This is the fixed part of a small glider's horizontal tail, about 440 mm behind the balance point, where every gram counts. Measuring x from the nose and z from its own middle plane, it slides forward into a slot in the fin, 6.4 mm high and closed at x 597. The fin is up to 15 mm wide there. A vertical M3 screw at x 643 clamps it through a nylon spacer 6 mm wide, from x 640 to 646. A carbon strip, 1 x 2 x 200 mm, lies across it at x 639.5. The elevator, 198.5 mm long, hangs on a film strip 10 mm wide at x 656, z -1.8, and moves 20 degrees each way. With elevator, the tail needs 0.0175 m². The air pushes it down with up to 2 N. The number a year is 10,000.

Steam-moulded foam keeps the tail light. The plan is 270 mm wide and about 91 mm deep at the centre with rounded tips, 0.0196 m² with the elevator. The section is symmetrical and 5 mm thick, with edges of 3 mm that the beads can fill.

The strip takes the bending. One newton on each half, acting about 58 mm out, gives 58 N mm, or 87 MPa in the carbon. It drops into a slot open at the top.

The middle thickens to a flat pad 6.4 high and 14 wide that fills the fin's slot, and a notch ahead of it lets the leading edge pass the fin. A hole just behind the strip takes the spacer, so the screw clamps on nylon and not on foam. At the hinge the rear wall leans 6 degrees, and a flat rebate underneath takes the film.

The model, in FreeCAD:

```python
"""Stabiliser."""

import math

import FreeCAD as App
import Part
from FreeCAD import Vector

PLAY = 0.1  # a side, where one moulding slides into another
GLUE = 0.05  # a side, in a glued seat
EDGE_T = 3
EDGE_ROUND = 0.85
SPAR_T = 1
HINGE_T = 0.05
HINGE_W = 10
HINGE_VEE = 6
SURFACE_GAP = 1.5
TAIL_FOIL = [(1, 25), (4, 42), (10, 69), (20, 91), (35, 100), (55, 91), (72, 66), (87, 33)]  # per cent of the chord behind the nose's radius, and of the thickness beyond EDGE_T
STAB_T = 6.4
STAB_PLAN = [  # y, leading edge, trailing edge, thickness
    (0, 590.8, 681.7, 5), (25, 591.8, 681.3, 5), (50, 595.3, 680, 4.9), (74, 601.2, 677.8, 4.9), (94, 608.4, 674.9, 4.8), (110, 616.6, 671.2, 4.5),
    (122, 624.7, 667.6, 4.1), (130, 631.8, 664.6, 3.7), (133.5, 636.8, 663, 3.4), (135, 642, 662.3, 3.1)]
STAB_PAD_X, STAB_PAD_W = (597, 648), 15
STAB_SPAR_X, STAB_SPAR_L, STAB_SPAR_H = 639.5, 200, 2
ELEVATOR_X = 656
ELEVATOR_Z = -1.8
ELEVATOR_L = 200
ELEVATOR_GAP = 2.2
TAIL_SCREW_X = 643
SPACER_X, SPACER_W = (STAB_SPAR_X + SPAR_T / 2 + GLUE, TAIL_SCREW_X + 3), 6  # the tail screw clamps through this, not through foam


def about(middle, size):
    return middle - size / 2, middle + size / 2


def widened(span, by):
    return span[0] - by / 2, span[1] + by / 2


def block(x, y, z):
    """A box between two x, two y and two z."""
    return Part.makeBox(x[1] - x[0], y[1] - y[0], z[1] - z[0], Vector(x[0], y[0], z[0]))


def side_prism(points, y):
    """A side view (x, z) drawn from y[0] to y[1]."""
    corners = [Vector(x, y[0], z) for x, z in points]
    face = Part.Face(Part.makePolygon(corners + corners[:1]))
    return face.extrude(Vector(0, y[1] - y[0], 0))


def foil_section(upper, lower, place):
    """An aerofoil through (x, height) points that run from behind its nose to its trailing edge, which is rounded; lower begins at the nose."""
    tail, r = upper[-1]
    profile = [(tail - EDGE_ROUND * r, r), *upper[-2::-1], *lower[:-1], (tail - EDGE_ROUND * r, -r)]
    stations = [math.sqrt(max(x - lower[0][0], 0) / (profile[0][0] - lower[0][0])) for x, _ in profile]
    knots = [1 - s if k < len(upper) else 1 + s for k, s in enumerate(stations)]
    points = [place(*p) for p in profile]
    spline = Part.BSplineCurve()
    spline.interpolate(Points=points, Parameters=knots)
    edge = Part.BezierCurve()
    edge.setPoles([points[-1], *(place(tail + EDGE_ROUND * r / 3, h) for h in (-0.8 * r, 0.8 * r)), points[0]])
    return Part.Wire([spline.toShape(), edge.toShape()])


def tail_section(nose, tail, thickness, place):
    """A symmetrical section with a round nose."""
    r = EDGE_T / 2
    upper = [(nose + r - r * math.cos(a), r * math.sin(a)) for a in map(math.radians, (40, 78))]
    upper += [(nose + r + (tail - nose - r) * f / 100, r + (thickness / 2 - r) * t / 100) for f, t in [*TAIL_FOIL[1:], (100, 0)]]
    return foil_section(upper, [(nose, 0), *((x, -h) for x, h in upper)], place)


def skin_heights(skin, x, y):
    """Where a skin's underside and top lie over a point of the plan."""
    inside = skin.common(Part.makeLine(Vector(x, y, -10), Vector(x, y, 10)))
    heights = [v.Z for v in inside.Vertexes]
    return min(heights), max(heights)


def stab_skin():
    rows = [(-y, *rest) for y, *rest in STAB_PLAN[:0:-1]] + STAB_PLAN
    sections = [tail_section(*rest, lambda x, h, y=y: Vector(x, y, h)) for y, *rest in rows]
    return Part.makeLoft(sections, True, False, False, 8)


def hinge_rebate(x, z, y):
    """The flat under a hinge line on which its strip is glued."""
    return block(about(x, HINGE_W + 2 * PLAY), y, (-10, z + HINGE_T / 2))


def behind_hinge(x, z, y, gap):
    """All behind one wall of the vee over a hinge: the front wall if gap is negative."""
    flare = math.copysign(15 * math.tan(math.radians(HINGE_VEE)), gap)
    return side_prism([(x + gap / 2, z - 5), (x + gap / 2, z), (x + gap / 2 + flare, z + 15), (x + 60, z + 15), (x + 60, z - 5)], y)


def stab_spar_place(skin):
    return Vector(STAB_SPAR_X, 0, skin_heights(skin, STAB_SPAR_X, STAB_SPAR_L / 4)[1] - STAB_SPAR_H / 2)


skin = stab_skin()
stab = skin.fuse(block(STAB_PAD_X, about(0, STAB_PAD_W - 1), about(0, STAB_T))).removeSplitter()  # slides into the fin's slot
stab = stab.cut(block((STAB_PLAN[0][1] - 5, STAB_PAD_X[0]), about(0, STAB_PAD_W + 2 * PLAY), (-10, 10)))
stab = stab.cut(block(widened(SPACER_X, 2 * GLUE), about(0, SPACER_W + 2 * GLUE), (-10, 10)))
spar_slot = block(about(0, SPAR_T + 2 * GLUE), about(0, STAB_SPAR_L + 2 * GLUE), (-STAB_SPAR_H / 2, 6))
stab = stab.cut(spar_slot.translated(stab_spar_place(skin)))
stab = stab.cut(behind_hinge(ELEVATOR_X, ELEVATOR_Z, about(0, ELEVATOR_L + SURFACE_GAP), -ELEVATOR_GAP))
stab = stab.cut(hinge_rebate(ELEVATOR_X, ELEVATOR_Z, about(0, ELEVATOR_L + SURFACE_GAP)))

result = stab.removeSplitter()
Part.show(result)
```
